Housing for a robot's wrist-roll joint, 10 a year. Its axis is z; the previous joint's axis crosses it squarely at zero, from −x.

- Reducer: flange Ø90, seated at z −57; body Ø74, 25.5 deep; twelve M3 on Ø84. The next link turns just below z −76.
- Stator: Ø70, z 6 to 16, glued. Its windings, Ø66, reach 5 beyond each end; its leads run out to y 40 at z 24, then rise.
- Bearing shield: Ø86, seated at z 28; four M3 on Ø79 at ±62° and ±140°.
- Cap: Ø106, on a plane through z 50 that tilts 9°, higher toward −x; four M4 on Ø96 at ±54° and ±126°.
- Previous hub: Ø90 × 11, end face at x −61, sixteen radial M3 screws, one Ø3 dowel at radius 23, 22.5° from −z toward +y, 4.5 out.
- Zero of both joints: a blade in two facing notches, 2 wide and 1.5 deep. The next link has its notch at +x, the previous joint at +y.

Cables come through that hub and rise to the cap, past a 26 × 12 oval rubber grip at x −44. The hub brings up to 107 N m from its drive, and 176 N m in a run-in, when the stop meets its pin with 4.4 kN at a radius of 40 mm. The motor's heat must escape.

The shape is a T of two thick tubes. From solid it would waste most of a 4.8 kg block, so it is sand-cast in A356, which also carries the motor's heat outward. All seats are then milled from four sides.

The body is Ø106 like the cap, with a Ø100 neck and branch. The walls are 4.7 mm round the reducer's flange and 5 mm round the hub's socket. The neck ends at z −75, 1 mm short of the turning link.

Seats step down from both ends. The stator rests on a 1.5 mm ledge at z 6, which sets its depth while the glue hardens.

Sixteen countersunk holes hold the hub. At a radius of 45 mm, 107 N m puts about 150 N on each screw, and the 176 N m of a run-in about 245 N. A Ø30 inlet meets an oval duct that leads up to the cap, outside the stator.

Nine grooves, 4 mm wide and 2.5 mm deep, add cooling surface opposite the branch.

CAD program (build123d, mm):

```python
"""Roll housing."""

import math
from collections import namedtuple
from build123d import *

MARK_W, MARK_DEPTH, MARK_L = 2, 1.5, 4
PITCH = {3: 0.5, 4: 0.7, 5: 0.8, 6: 1, 8: 1.25, 10: 1.5, 12: 1.75, 16: 2}
CLEAR = {3: 3.4, 4: 4.5, 5: 5.5, 6: 6.6, 8: 9, 10: 11, 12: 13.5, 16: 17.5}
SUNK_HEAD = 2.24  # ISO 10642 head, in diameters
HEAD_SINK = 0.2  # how far such a head lies under a round face, or one that must stay clear
LEAD_IN = 0.5
Wave = namedtuple("Wave", "od flange pcd body depth out_z in_z bore out_d out_pcd out_n out_m in_d in_pcd hub dowel_pcd")
WAVE_20 = Wave(90, 8, 84, 74, 25.5, 19, 31.5, 21, 62, 46, 8, 4, 34, 27.5, 90, 46)
WAVE_N = 12
Module = namedtuple("Module", "wave neck_r step end branch")
ROLL_MODULE = Module(WAVE_20, 50, -41, -75, 72)
BODY_R, BRANCH_R, BLEND_R, STEP_L, SEAM_Z, SEAM_TILT = 53, 50, 5, 14, 50, 9
RIB_N, RIB_PITCH, RIB_W, RIB_DEPTH = 9, 8, 4, 2.5
HUB_T = 11
HUB_GAP = 1
RADIAL_N = 16
HUB_DOWEL_D, HUB_DOWEL_L = 3, 20  # through each hub, it clocks both the reducer's output and the next piece
HUB_DOWEL_OUT = (HUB_DOWEL_L - HUB_T) / 2
CAP_PCD = 96
CAP_ANGLES = (54, -54, 126, -126)
STATOR_D = 70
STATOR_Z = 6
STATOR_BORE, STATOR_LEDGE = STATOR_D + 0.05, 1.5
SHIELD_D = 86
SHIELD_Z = 28
SHIELD_PCD = 79
SHIELD_ANGLES = (62, -62, 140, -140)
DUCT_X, DUCT_Z, DUCT_W, DUCT_L, INLET_D = -44, 6, 12, 26, 30
LEAD_W, LEAD_DEPTH, LEAD_WAY = 14, 7, (27, 35)
UP, DOWN = (Align.CENTER, Align.CENTER, Align.MIN), (Align.CENTER, Align.CENTER, Align.MAX)
FLIP = Rot(180, 0, 0)


def seat_z(module):
    """Where a module's reducer bears on its housing."""
    return module.end - HUB_GAP + module.wave.out_z


def ring(pcd, n, z=0, start=0):
    """n places on a bolt circle."""
    return [Rot(0, 0, start + 360 * k / n) * Pos(pcd / 2, 0, z) for k in range(n)]


def at_angles(pcd, angles, z=0):
    return [Rot(0, 0, a) * Pos(pcd / 2, 0, z) for a in angles]


def radial(r, z, angles):
    """Places on a round face, with z pointing outward."""
    return [Rot(0, 0, a) * Pos(r, 0, z) * Rot(0, 90, 0) for a in angles]


def radial_ring(r, z):
    return radial(r, z, [360 * (k + 0.5) / RADIAL_N for k in range(RADIAL_N)])


def turned(*points):
    """The solid that an outline of (radius, z) points sweeps about z."""
    with BuildPart() as solid:
        with BuildSketch(Plane.XZ):
            Polygon(*points, align=None)
        revolve(axis=Axis.Z)
    return solid.part


def drilled(d, depth, tip=0.18):
    """A blind hole, ending in the drill's point, which is tip diameters long."""
    return turned((0, 0), (d / 2, 0), (d / 2, -depth), (0, -depth - tip * d))


def tapped(m, depth):
    """A blind thread at its major diameter, with the core hole three pitches deeper."""
    core, floor = (m - PITCH[m]) / 2, depth + 3 * PITCH[m]
    return turned((0, 0), (m / 2, 0), (m / 2, -depth), (core, -depth), (core, -floor), (0, -floor - 0.36 * core))


def seat(d, depth):
    """A bore with a lead-in."""
    return turned((0, 0), (d / 2 + LEAD_IN, 0), (d / 2, -LEAD_IN), (d / 2, -depth), (0, -depth))


def sunk(m, depth, below=0.0):
    """Clearance hole and countersink for an ISO 10642 screw whose head lies below the face."""
    top = SUNK_HEAD * m / 2 + below
    return turned((0, 1), (top + 1, 1), (CLEAR[m] / 2, CLEAR[m] / 2 - top), (CLEAR[m] / 2, -depth), (0, -depth))


def hub_dowel(wave, z=0):
    return ring(wave.dowel_pcd, 1, z, 180 / wave.out_n)[0]


def zero_notch(r):
    """On +x, in the rim of an end face that looks up at z = 0"""
    with BuildPart() as notch:
        with BuildSketch():
            SlotCenterPoint((r + MARK_W, 0), (r - MARK_DEPTH + MARK_W / 2, 0), MARK_W)
        extrude(amount=-MARK_L)
    return notch.part


SEAM = Plane(Pos(0, 0, SEAM_Z) * Rot(0, SEAM_TILT, 0))
CAP_PLACES = at_angles(CAP_PCD, CAP_ANGLES)
RIB_YS = [RIB_PITCH * (k - (RIB_N - 1) / 2) for k in range(RIB_N)]


def seam_height(x):
    return SEAM_Z - x * math.tan(math.radians(SEAM_TILT))


def groove_floor(y, depth=RIB_DEPTH):
    return math.sqrt(BODY_R**2 - y**2) - depth


def rib_grooves(depth, low, high):
    """The grooves between the cooling ribs, opposite the branch."""
    with BuildPart() as grooves:
        for y in RIB_YS:
            with BuildSketch(Plane.YZ.offset(groove_floor(y, depth))):
                with Locations((y, (low + high) / 2)):
                    SlotCenterToCenter(high - low, RIB_W, rotation=90)
            extrude(amount=4 * RIB_DEPTH)
    return grooves.part


def branch_face(module):
    """The mouth of the branch, with z pointing out of it."""
    return Pos(-module.branch, 0, 0) * Rot(0, -90, 0)


def module_outline(module):
    """Radius and height of the casting's body, from the neck up."""
    return [(module.neck_r, module.step - 5), (BODY_R - 1.5, module.step), (BODY_R, module.step + STEP_L)]


def module_body(module, top, extra=0):
    """The outside of a module's casting; its neck and its branch run on by extra."""
    with BuildPart() as body:
        add(turned((0, module.end - extra), (module.neck_r, module.end - extra), *module_outline(module), (BODY_R, top), (0, top)))
        with Locations(branch_face(module) * Pos(0, 0, extra)):
            Cylinder(BRANCH_R, module.branch + extra, align=DOWN)
        fillet(body.edges().filter_by(GeomType.BSPLINE), BLEND_R)
    return body.part


module = ROLL_MODULE

wave, top = module.wave, SEAM_Z + 15
with BuildPart() as housing:
    add(module_body(module, top))
    split(bisect_by=SEAM, keep=Keep.BOTTOM)
    add(rib_grooves(RIB_DEPTH, module.step - 3, top), mode=Mode.SUBTRACT)
    with Locations(Pos(0, 0, module.end) * FLIP):  # the reducer's end
        add(seat(wave.od + 0.6, seat_z(module) - module.end), mode=Mode.SUBTRACT)
        add(zero_notch(module.neck_r), mode=Mode.SUBTRACT)
    with Locations(Pos(0, 0, seat_z(module)) * FLIP):
        add(seat(wave.body, wave.depth + 1.5), mode=Mode.SUBTRACT)
        with Locations(*ring(wave.pcd, WAVE_N)):
            add(tapped(3, 11), mode=Mode.SUBTRACT)
    with Locations((0, 0, seat_z(module) + wave.depth + 1.5)):  # the motor's end
        Cylinder(STATOR_BORE / 2 - STATOR_LEDGE, top - module.end, align=UP, mode=Mode.SUBTRACT)
    with Locations((0, 0, SHIELD_Z)):
        Cylinder(SHIELD_D / 2, top, align=UP, mode=Mode.SUBTRACT)
        add(seat(STATOR_BORE, SHIELD_Z - STATOR_Z), mode=Mode.SUBTRACT)
        with Locations(*at_angles(SHIELD_PCD, SHIELD_ANGLES)):
            add(tapped(3, 8), mode=Mode.SUBTRACT)
    with BuildSketch(Plane.XY.offset(DUCT_Z)):  # cable duct from the branch to the cap
        with Locations((DUCT_X, 0)):
            SlotOverall(DUCT_L, DUCT_W, rotation=90)
    extrude(amount=top - DUCT_Z, mode=Mode.SUBTRACT)
    with BuildSketch(Plane.XY.offset(SHIELD_Z)):  # way for the motor's leads
        SlotCenterPoint((0, sum(LEAD_WAY) / 2), (0, LEAD_WAY[1]), LEAD_W)
    extrude(amount=-LEAD_DEPTH, mode=Mode.SUBTRACT)
    with Locations(branch_face(module)):  # socket for the hub of the joint before
        add(seat(WAVE_20.hub, HUB_T), mode=Mode.SUBTRACT)
        Cylinder(INLET_D / 2, module.branch + DUCT_X + DUCT_W / 2 - 0.5, align=DOWN, mode=Mode.SUBTRACT)
        with Locations(*radial_ring(BRANCH_R, -HUB_T / 2)):
            add(sunk(3, 8, HEAD_SINK), mode=Mode.SUBTRACT)
        with Locations(Rot(0, 180, 0) * hub_dowel(WAVE_20, HUB_T) * FLIP):
            add(drilled(HUB_DOWEL_D, HUB_DOWEL_OUT + 1.5), mode=Mode.SUBTRACT)
        add(zero_notch(BRANCH_R), rotation=(0, 0, 90), mode=Mode.SUBTRACT)
    for place in CAP_PLACES:
        with Locations(place * Pos(0, 0, seam_height(place.position.X) + 1)):
            add(tapped(4, 14), mode=Mode.SUBTRACT)

result = housing.part
```
